Untreated water at 0.8 MPa must leave a fire cannon as one solid jet of 20 L/s that holds together as far as possible. This piece forms the jet. It is replaceable from the front and screws into a nozzle body, whose seat face is the datum. The body has an M60 x 1.5 thread 14 mm deep, then a plain 58.4 mm bore to a floor at −26.4 mm, where the water arrives through 52 mm. The joint must be tight at 1.6 MPa. Forward of the datum it stands in a bell that opens from 72 mm to 97 mm diameter over 70 mm; a spanner comes in that way. It must end at least 50 mm inside the guard's mouth, which is at 160 mm. Yearly need: 400.

At 40 m/s, 20 L/s needs 500 mm². A 26 mm orifice has 531 mm² and passes 21.2 L/s before losses, which leaves about 6% for them.

For a compact jet I narrow the bore slowly: from 52 to 26 mm over 92 mm, an included angle of 16 degrees, then 32 mm parallel. The piece ends at 100 mm, 60 mm inside the mouth.

It is turned from 6061 bar and hard anodised. A 65 mm shoulder seats on the datum face. The plain nose stops 2.4 mm short of the floor and squeezes a 3 mm ring there. Pressure can push the tip forward with at most 1.6 × π/4 × 58.4² = 4.3 kN, which the thread takes easily.

The outside tapers with the bore to 41.5 mm. Its last 14 mm carry a 36 mm hexagon for a socket spanner, with 5 mm of metal over the orifice.

The model, in CadQuery:

```python
"""Nozzle tip. z points forward along the jet, and the body's seat face, the datum, lies at z = 368."""

import math
import cadquery as cq

fine_relief = 2.65
nozzle_waist_end = 368
tip_thread = 60
tip_nose_d = 58.1
tip_grip = 14
tip_length = 24
tip_inlet, orifice_d, tip_cone, tip_end, tip_end_d, tip_af, tip_flats = 52, 26, 92, 468, 41.5, 36, 14  # a fixed solid jet; a socket spanner fits its hexagon


def chamfered(points):
    """A contour of (diameter, z), in which a third number breaks that corner."""
    out = []
    for k, (d, z, *size) in enumerate(points):
        for other in (points[k - 1], points[(k + 1) % len(points)]) if size else ():
            share = size[0] / math.hypot((other[0] - d) / 2, other[1] - z)
            out.append((d + (other[0] - d) * share, z + (other[1] - z) * share))
        out += [] if size else [(d, z)]
    return out


tip_from = nozzle_waist_end - tip_length
tip_rear = [
    (tip_inlet, tip_from),
    (tip_nose_d, tip_from, 0.3),
    (tip_nose_d, nozzle_waist_end - tip_grip),
    (tip_thread, nozzle_waist_end - tip_grip + 1.2),
    (tip_thread, nozzle_waist_end),
    (tip_thread + 5, nozzle_waist_end, 0.3),
    (tip_thread + 5, nozzle_waist_end + 12),
]
tip_front = [
    (tip_inlet + 2, nozzle_waist_end + 18),
    (tip_end_d, tip_from + tip_cone),
    (tip_end_d, tip_end, 1),
    (orifice_d, tip_end),
]
tip_inside = [(orifice_d, tip_from + tip_cone)]

body = (
    cq.Workplane("XZ")
    .polyline([(d / 2, z) for d, z in chamfered(tip_rear + tip_front + tip_inside)])
    .close()
    .revolve(360, (0, 0), (0, 1))
)

groove = (
    cq.Workplane("XY", origin=(0, 0, nozzle_waist_end - fine_relief))
    .circle((tip_thread + 1) / 2)
    .circle(tip_nose_d / 2)
    .extrude(fine_relief)
)

flats = (
    cq.Workplane("XY", origin=(0, 0, tip_end))
    .circle(tip_end_d)
    .polygon(6, tip_af / math.cos(math.pi / 6))
    .extrude(-tip_flats)
)

result = body.cut(groove).cut(flats)
```
